Inside a toy robot's hand blaster runs a red rod that shows through windows on both sides and ends in a muzzle. There is no lamp. 200,000 a year.

The blaster is two half shells, closed round your part. Origin: on the muzzle bore's axis at the blaster's front face; distances run back from there.

- Bore 8.2 mm through the 1.6 mm front wall.
- The room behind is 9.6 mm between the shells' side walls, and reaches 7.6 and 6.4 mm from the axis up and down. A screw tower blocks it from 58 mm on.
- Windows in both side walls: 2.4 to 19.2 mm back, 4.4 high; and 25.6 to 43.2 mm back, tapering from 4.2 high at the rear to 2.2.

Children will pull and twist the muzzle. It must neither come out nor turn.

Red polycarbonate needs no paint, and is tough enough for a muzzle that sticks out and takes the knocks. One moulding makes rod and muzzle together, so nothing can be pulled off.

The muzzle is 12.6 mm across, outside the front wall. Behind it an 8 mm neck passes the 8.2 mm bore, and a 9 mm collar sits inside. The shells close round the neck, and then the collar can't pass the bore.

A bar 4.4 mm high runs behind both windows and fills their height. It is 8.4 mm wide, so it lies close behind each side wall. At its end a flat key, 9.4 mm wide in the 9.6 mm room, keeps the core from turning.

The bar is thick for a moulding and will cool slowly, which is the weak point of this shape. Two pockets cut into the neck from the sides. The mould opens sideways, without slides.

The model, in build123d:

```python
"""Blaster core. The red rod behind the windows, with the muzzle, the collar that traps it and a key at its end.

Here x runs down, y back and z sideways. The bore's axis lies at x = 0.6, z = 0, and the blaster's front face at y = -59.6."""

import cmath
import math
from build123d import *

WALL = 1.6
DRAFT = 1.0


def rect(x0, x1, y0, y1):
    return [(x0, y0), (x1, y0), (x1, y1), (x0, y1)]


BLASTER_Z = 6.4


def outline(points, z=0.0, inset=0.0, r=0.0, least=0.3):
    """A closed wire at height z, moved in by inset, with its corners rounded."""
    if sum(a[0] * b[1] - a[1] * b[0] for a, b in zip(points, [*points[1:], points[0]])) < 0:
        points = points[::-1]
    at, n = [complex(*p[:2]) for p in points], len(points)
    way = [(b - a) / abs(b - a) for a, b in zip(at, [*at[1:], at[0]])]
    turn = [cmath.phase(way[k] / way[k - 1]) for k in range(n)]
    at = [at[k] + 1j * way[k - 1] * cmath.rect(inset / math.cos(turn[k] / 2), turn[k] / 2) for k in range(n)]
    radii = [p[2] if len(p) > 2 else r for p in points]
    reach = [q and max(q - inset * math.copysign(1, t), least) * math.tan(abs(t) / 2) for q, t in zip(radii, turn)]
    fit = [min(1, 0.9 * abs(at[(k + 1) % n] - at[k]) / (reach[k] + reach[(k + 1) % n] or 1e-9)) for k in range(n)]
    reach = [reach[k] * min(fit[k - 1], fit[k]) for k in range(n)]
    edges, space = [], lambda p: (p.real, p.imag, z)
    for k in range(n):
        enter, leave, onward = at[k] - way[k - 1] * reach[k], at[k] + way[k] * reach[k], (k + 1) % n
        if reach[k]:
            edges.append(Edge.make_tangent_arc(space(enter), (way[k - 1].real, way[k - 1].imag, 0), space(leave)))
        edges.append(Edge.make_line(space(leave), space(at[onward] - way[k] * reach[onward])))
    return Wire(edges)


def taper(height, draft=DRAFT):
    return abs(height) * math.tan(math.radians(draft))


def eased(solid, z, edge):
    """Rounds the edges that lie at height z."""
    return solid.fillet(edge, [e for e in solid.edges() if abs(e.position_at(0).Z - z) + abs(e.position_at(0.5).Z - z) < 1e-4]) if edge else solid


def pad(points, z0, z1, r=0.0, edge=0.0, draft=DRAFT, inset=0.0):
    """A drafted block that narrows from z0 to z1, where its edge is rounded."""
    if not draft:
        return eased(Solid.extrude(Face(outline(points, z0, inset, r, edge + 0.2)), (0, 0, z1 - z0)), z1, edge)
    return eased(Solid.make_loft([outline(points, z0, inset, r), outline(points, z1, inset + taper(z1 - z0, draft), r, edge + 0.2)], ruled=True), z1,
                 edge)


def turned(profile, start=(0, 0, 0), way=(0, 0, 1), r=0.0):
    """A profile of (radius, length) corners revolved about the line from start along way."""
    way = Vector(way).normalized()
    seam = Vector(0, 0, -1) if abs(way.Z) < 0.9 else Vector(1, 0, 0)
    seam = (seam - way * seam.dot(way)).normalized()
    section = Plane(start, x_dir=seam, z_dir=seam.cross(way)) * Face(outline(profile, r=r))
    return Solid.revolve(section, 360, Axis(start, way))


with BuildPart() as part:
    add(turned([(0, -63.8, 0), (6.3, -63.3, 2), (6.3, -60), (4, -59.8), (4, -57.9), (4.5, -57.8), (4.5, -56.6), (0, -56.5)], (0.6, 0, 0),
               (0, 1, 0)))
    add([pad(rect(-1.6, 2.8, -57.4, -15), 0, z, 1.9, 1.2, 2)
         for z in (4.2, -4.2)] + [pad(rect(-5, 6.2, -15.4, -13.8), 0, s * (BLASTER_Z - WALL - 0.1)) for s in (1, -1)])
    add([pad(rect(-1.6, 2.8, -59.7, -57.6), s * 7, s * 1.2, 0.6) for s in (1, -1)], mode=Mode.SUBTRACT)

result = part.part
```
